- Keeps a floating PTFE seal ring in place on a pump deck without ever clamping it.
- Seal ring: 75 mm outside, 54.5 bore, 2 thick. It must slide sideways by at least 1 mm to follow the impeller.
- Datum: the deck under the ring.
- Round it: a cup of 80 mm bore, whose rim is rolled inward over the retainer to a 75 mm opening, its underside at 3.4. The rolling presses down.
- Through it: an impeller's eye, 54 mm outside, which, with the rotor at its lowest, flares out to 56 across at height 3.4 and to 60 at 4.5.
- Clean water to 70 °C.
- 20,000 a year, four in each pump.

Rolling the cup's rim pushes down on this piece, and a flat washer would pass that push on to the seal ring. So it gets a skirt that reaches to 0.1 above the deck. However hard the rim is rolled, the skirt lands first. The lid's underside lies at 2.8, which leaves the 2 mm ring 0.8 of free height, or 0.7 with the skirt down.

It is drawn and pierced from 0.6 mm 304 sheet. Outside it is 79.5, to drop into the cup. Inside the skirt it is 78.3, but the bend starts at 1.6, below the ring's top edge, and stops the ring a little sooner: it can move 1.5 to any side.

The hole is 60 mm. That clears the flared eye by about 1.1 with the rotor at its lowest, and still laps the ring by 5.9 even when the ring has slid fully across, so it cannot escape.

The model, in CadQuery:

```python
"""Retainer. The cup's rim is rolled over it; its skirt meets the deck before it can pinch the neck ring."""

import cadquery as cq

PLAY = 0.1  # from the deck up to the skirt's edge
NECK_RING_T = 2
NECK_RING_FLOAT = 0.8
CUP_T = 0.6
RETAINER_D = 79.5
RETAINER_HOLE = 60
RETAINER_H = NECK_RING_T + NECK_RING_FLOAT + CUP_T
RETAINER_BEND = 3 * CUP_T  # outer radius

bend_x = RETAINER_D / 2 - RETAINER_BEND
bend_z = RETAINER_H - RETAINER_BEND

result = (
    cq.Workplane("XZ")
    .moveTo(RETAINER_HOLE / 2, RETAINER_H)
    .lineTo(bend_x, RETAINER_H)
    .tangentArcPoint((RETAINER_D / 2, bend_z), relative=False)
    .lineTo(RETAINER_D / 2, PLAY)
    .lineTo(RETAINER_D / 2 - CUP_T, PLAY)
    .lineTo(RETAINER_D / 2 - CUP_T, bend_z)
    .tangentArcPoint((bend_x, RETAINER_H - CUP_T), relative=False)
    .lineTo(RETAINER_HOLE / 2, RETAINER_H - CUP_T)
    .close()
    .revolve(360, (0, 0, 0), (0, 1, 0))
)
```
